Keep two neighbouring rows of battery cells from jumping in their tray when the cart jolts. The piece lies across the joint between the rows, on the cell tops.

From the tray's middle, steel rails stand at 431 to 451 mm on both sides, with tops level with the cells. Each has an M8 thread at 441 mm. Fixed channels pass close outside, so nothing may project beyond the rails' outer faces when the tray is pulled out.

Live connector cups leave 41 mm free along the joint. Connector cables, 11 mm thick, cross it 12.5 mm above the cells. When the tray is pulled out, it passes under a fixed edge 54 mm above the cells. Twelve cells of 21 kg lie under each piece. Allow for 30 K of warming after fitting. 80 a year.

Live connectors on both sides call for an insulator, so the bar is glass-epoxy laminate. It is milled from 30 mm sheet, with the layers upright, and its cut faces are sealed with epoxy varnish against battery acid.

It is 28 mm wide: 14 mm rests on each row, and 6.5 mm remains to the connector cups on either side.

The length is 896 mm, so each end stops 3 mm inside the rail's outer face. The laminate grows about 0.015 mm per metre and kelvin, or 0.4 mm here for 30 K. The steel tray grows nearly as much, so the screws can be tightened; they are set with thread-locker. Round holes would leave only 2.5 mm of laminate at the ends. These are therefore forked, with 9 mm slots whose floors start 2 mm clear of each M8 screw. Fully grown, the bar still ends almost 3 mm inside the rails.

A flat bar of 10 mm polypropylene would pass under the cables, but it would not hold the cells down. Over the 882 mm between its screws it yields at about 130 N, a twentieth of the weight of its twelve cells, and a few newtons lift its middle to the cables. The bar is therefore 50 mm high, which leaves 4 mm below the fixed edge. Only the last 25 mm at each end are 10 mm thick, for the screws.

A notch 26 mm high clears each cable by 2.5 mm. It is 40 mm wide, as the cables bow 9 mm to one side and the cells' sizes scatter, so the bar fits either way round. It goes on after the connectors.

Pushed up with the cells' whole weight, 2470 N, the bar bends roughly 15 mm. A jolt that hard still lifts the middle cells so far, but leaves them in the tray. The 24 mm left above a notch carries at most 2470 / 2 x (441 - 210) / (28 x 24² / 6) = 106 MPa, about a third of the laminate's strength.

CAD program (build123d, mm):

```python
"""Cell bar. Holds two rows of cells down in the tray. Its notches clear the cables between them."""

from build123d import *

CLEAR = {4: 4.5, 5: 5.5, 6: 6.6, 8: 9, 10: 11, 12: 13.5, 16: 17.5}  # ISO 273 medium
CELL_W = 140
CELL_STRINGS = 6
PACKER_T = 6
TRAY_T = 5
TRAY_ROOM_W = CELL_STRINGS * CELL_W + 2 * PACKER_T
TRAY_HALF = TRAY_ROOM_W / 2 + TRAY_T
CELL_BAR_W = 28
CELL_BAR_H, CELL_BAR_T = 50, 10  # glass-epoxy; its height, and that of its ends under the screws
CELL_BAR_END, CELL_BAR_ROOT = 25, 5  # length of the thin ends; radius of the inner corners
CELL_NOTCH_W, CELL_NOTCH_H = 40, 26  # room for a cable that bows to either side
CELL_BAR_PLAY = 3
DRAWER_PLAY = 3
TRAY_RAIL_T = 20
CELL_BAR_SCREWS = 2 * TRAY_HALF + TRAY_RAIL_T
CELL_BAR_L = CELL_BAR_SCREWS + TRAY_RAIL_T - 2 * DRAWER_PLAY  # it ends inside the rails, so that only these meet the runners

with BuildPart() as bar:
    with BuildSketch():
        RectangleRounded(CELL_BAR_W, CELL_BAR_L, 3)
        with GridLocations(0, CELL_BAR_L, 1, 2):
            SlotCenterToCenter(CELL_BAR_L - CELL_BAR_SCREWS + CELL_BAR_PLAY, CLEAR[8], rotation=90, mode=Mode.SUBTRACT)
    extrude(amount=CELL_BAR_H)
    with BuildSketch(Plane.YZ):
        with GridLocations(CELL_W, 0, CELL_STRINGS, 1):  # over the cables
            RectangleRounded(CELL_NOTCH_W, 2 * CELL_NOTCH_H, CELL_BAR_ROOT)
        with Locations((0, CELL_BAR_T + CELL_BAR_H)), GridLocations(CELL_BAR_L, 0, 2, 1):  # above the thin ends
            RectangleRounded(2 * CELL_BAR_END, 2 * CELL_BAR_H, CELL_BAR_ROOT)
    extrude(amount=CELL_BAR_W, both=True, mode=Mode.SUBTRACT)

result = bar.part
```
